A walking robot's front leg links each have two side members, and 2,400 of these are needed a year. Taking one pivot as datum, the other is 60 mm away; each turns on a flanged ball bearing 8 mm across and 2 mm wide, with a flange 9.2 mm across and 0.6 mm thick, and the two bearings enter from opposite faces. The member swings in a space 2.5 mm wide between a knee plate and a bracket, is joined to a cross web by M2 screws 22.5 and 37.5 mm from the datum and 1 mm to one side of the pivot line, and must take 310 N of push or pull alone if its partner carries nothing.

With 2.5 mm of room, flat 1.5 mm sheet leaves 0.5 mm free on each side. The part has no bends, so it is laser cut from 5052-H32, and only the bearing seats are worked further.

They are reamed to 8.05 mm, a slip fit, and the bearings are bonded in, because sheet this thin holds no press fit. Both mouths of each seat have a 0.3 mm chamfer. A bearing can then enter from either face, and one bar serves on both sides of the link.

The eyes are 12 mm across, which leaves 1.98 mm of metal round a seat. All 310 N on one bar gives 310 / 5.7 mm² = 54 MPa there, chamfers included, far below yield. Between the eyes the bar is 11 mm wide, with two 2.2 mm holes for the web.

The part in FreeCAD (millimetres):

```python
"""Link bar. The origin lies midway between the two pivots, so the brief's datum is at x = -30."""

import FreeCAD as App
import Part
from FreeCAD import Vector

T = 1.5
M2_CLEAR = 2.2
LEAD_IN = 0.3  # chamfers
BEARING_SEAT = 8.05
LINK = 60
EYE_R = 6
BAR_W = 11
WEB_FACE = 6.5
WEB_SCREW = 5.5
WEB_PITCH = 15


def holes(points, d=M2_CLEAR):
    return [Part.makeCylinder(d / 2, T + 2, Vector(x, y, -1)) for x, y in points]


WEB_OFFSET = WEB_FACE - WEB_SCREW  # the web's screws, ahead of the pivots' line


def seat_mouths(part):
    return [
        edge
        for edge in part.Edges
        if isinstance(edge.Curve, Part.Circle) and abs(edge.Curve.Radius - BEARING_SEAT / 2) < 1e-4
    ]


eyes = [(-LINK / 2, 0), (LINK / 2, 0)]
bar = Part.makeBox(LINK, BAR_W, T, Vector(-LINK / 2, -BAR_W / 2, 0))
bar = bar.multiFuse([Part.makeCylinder(EYE_R, T, Vector(x, y, 0)) for x, y in eyes]).removeSplitter()
bar = bar.cut(holes(eyes, BEARING_SEAT))  # seats for MF85 bearings
bar = bar.cut(holes([(-WEB_PITCH / 2, WEB_OFFSET), (WEB_PITCH / 2, WEB_OFFSET)]))
bar = bar.makeChamfer(LEAD_IN, seat_mouths(bar))  # its two bearings go in from opposite faces

result = bar
Part.show(result)
```
